A teaching robot's forearm needs a cover in two halves that closes round its drives; this is the half toward -x. The datum is the elbow's height on the forearm's axis, with z negative toward the hand and y to the rear. The halves meet at x = 0 through a 4 mm strip. Their common outline runs at the front from y = -47 at z = -54 to -30 at z = -257, and at the back from 35 through 39 at z = -90 to 25. A rubber boot enters at z = -54 with a neck of 65 mm and, inside, a bead of 68 mm that must not pull out; a steel wire ring, 65 mm across, lies in the bead. A 23.5 mm tube turns ±150 degrees at z = -257. One M6 screw with an 8 mm shoulder enters a flat seat at x = -32.2, z = -152. Yearly need: 120.

Only knocks and the boot's pull load this half, so 2.2 mm ABS, vacuum formed, is enough. It is one shallow draw with 3 degrees of draft. The corners have 12 mm radii seen from the side, and the outer edge 9 mm.

The side face slopes from 37 mm off the middle at the elbow to 32 mm at the wrist. At the screw it is 34.6 mm out, so the inside clears the seat by 0.2 mm and the washer holds the shell down without bending it.

The elbow opening is cut to 65 mm. It fits the boot's neck and is 3 mm smaller than the bead, so closing the two halves traps the boot, as the wire ring keeps the bead from folding inward. The wrist opening is 25 mm, which leaves 0.75 mm round the turning tube.

The rim is trimmed 2 mm short of the middle plane to leave room for the strip.

The part in build123d (millimetres):

```python
"""Forearm right half."""

from build123d import *

DRAFT = 3
WALL = 2.2
ARM_SEAM = 4
COVER_HOLE = 8.5
SHELL_EDGE = 9
CUFF_HOLE = 65
WRIST_HOLE = 25
FORE_START, FORE_END, FORE_HALF, FORE_END_HALF = 54, 257, 37, 32
FORE_FRONT, FORE_BACK, FORE_HEEL = (47, 30), (35, 25), (39, -90)  # depths at elbow and wrist; the corner of the heel
FORE_SCREW_Z = -152


def forearm_outline(inward):
    """The forearm from the side, in y and z, with the heel behind the elbow."""
    with BuildSketch(mode=Mode.PRIVATE) as outline:
        Polygon((-FORE_FRONT[0], -FORE_START), (-FORE_FRONT[1], -FORE_END), (FORE_BACK[1], -FORE_END), FORE_HEEL, (FORE_BACK[0], -FORE_START), align=None)
        if inward:
            offset(amount=-inward, kind=Kind.INTERSECTION)
        fillet(outline.vertices(), SHELL_EDGE + 3 - inward)
    return outline.sketch


def forearm_side(z):
    """The forearm's +x face at height z, looking outward."""
    slope = (FORE_HALF - FORE_END_HALF) / (FORE_END - FORE_START)
    return Plane((FORE_HALF + (z + FORE_START) * slope, 0, z), (0, 1, 0), (1, 0, -slope))


def forearm_form(inward):
    with BuildPart() as form:
        extrude(Plane.YZ * forearm_outline(inward), amount=FORE_HALF + 1, dir=(1, 0, 0), taper=DRAFT)
        split(bisect_by=forearm_side(0).offset(-inward), keep=Keep.BOTTOM)
        fillet(form.faces().sort_by(Axis.X)[-1].edges(), SHELL_EDGE - inward)
    return form.part


def make_forearm_left_half():
    with BuildPart() as shell:
        add(forearm_form(0))
        add(forearm_form(WALL), mode=Mode.SUBTRACT)
        split(bisect_by=Plane.YZ.offset(ARM_SEAM / 2))
        for z, d in ((-FORE_START, CUFF_HOLE), (-FORE_END, WRIST_HOLE)):
            with Locations((0, 0, z)):
                Cylinder(d / 2, 24, mode=Mode.SUBTRACT)
        with Locations(forearm_side(FORE_SCREW_Z)):
            Cylinder(COVER_HOLE / 2, 10, mode=Mode.SUBTRACT)
    return shell.part


with BuildPart() as shell:
    mirror(make_forearm_left_half(), about=Plane.YZ)

result = shell.part
```
